The plastic lid of a busway outlet is held shut by one captive M6 screw. This part takes the screw's clamping force and stops the lid at the right height over its gasket.

- Datum: the lid's top face, on the screw's axis, measured downward.
- The screw's head is 12 across and seats at 0. Its neck is 4.5 in diameter down to 12, followed by 8 of M6 thread.
- The screw runs into a brass insert whose head is 11 across, with its top at 12 when the gasket is squeezed correctly.
- A nylon retaining washer, 8 across and 0.8 thick, sits on the neck and must hold against the screw's upward pull. The thread needs 8 of lift to leave the insert, and must not meet the washer before that.
- The lid is moulded round this part, with a collar 12.7 across that ends at 11.5.
- Tightening torque is 2 N m, and no plastic may carry the clamp.
- Dusty, damp halls up to 40 °C.
- 3,000 a year.

Plastic under a tight screw creeps, so the clamp needs a metal path from the screw's head to the insert. A bush 12 long gives one, and its length sets the gasket's squeeze at the screw. It ends 0.5 below the plastic collar, so only metal touches the insert.

It is turned from C360 brass bar, which cuts cleanly, and knurled so that the moulding grips it. At 9.5 across it lands wholly on the 11 mm insert head and leaves at least 1.5 of plastic round it.

The top 2.5 is bored 6.6 to pass the thread. Below that the bore is 7.8, a press fit for the 8 mm washer, with a 0.2 lead-in. The step between the bores takes the screw's pull. The washer's underside lies at 2.5 + 0.8 = 3.3, so the thread can rise 12 - 3.3 = 8.7, against the 8 it needs.

The bottom rim is the weakest section. The clamp is about 2/(0.2 x 0.006) = 1,670 N, on a ring 9.5 by 8.2 across, 18 mm², or 92 MPa.

The part in FreeCAD (millimetres):

```python
"""Compression limiter. A knurled bush that stops on the insert and sets the gasket's squeeze; the undone thread draws back into it, up to the retainer"""

import FreeCAD as App
import Part
from FreeCAD import Vector

BOLT_HOLE = 6.6
SHELL = 2.5
LID_TOP = 24
RETAINER_SEAT = 7.8
INSERT_HEAD_T = 1
BOSS_H = 11
LIMITER_D, LIMITER_LEAD = 9.5, 0.2
LIMITER_L = LID_TOP - BOSS_H - INSERT_HEAD_T

bottom = Vector(0, 0, -LIMITER_L)
bush = Part.makeCylinder(LIMITER_D / 2, LIMITER_L, bottom)
bush = bush.cut(Part.makeCylinder(BOLT_HOLE / 2, LIMITER_L, bottom))
bush = bush.cut(Part.makeCylinder(RETAINER_SEAT / 2, LIMITER_L - SHELL, bottom))

# Lead-in at the mouth of the retainer's seat
mouth = [
    e for e in bush.Edges
    if isinstance(e.Curve, Part.Circle)
    and abs(e.Curve.Radius - RETAINER_SEAT / 2) < 1e-4
    and abs(e.Curve.Center.z + LIMITER_L) < 1e-4
]
bush = bush.makeChamfer(LIMITER_LEAD, mouth)

result = bush
Part.show(result)
```
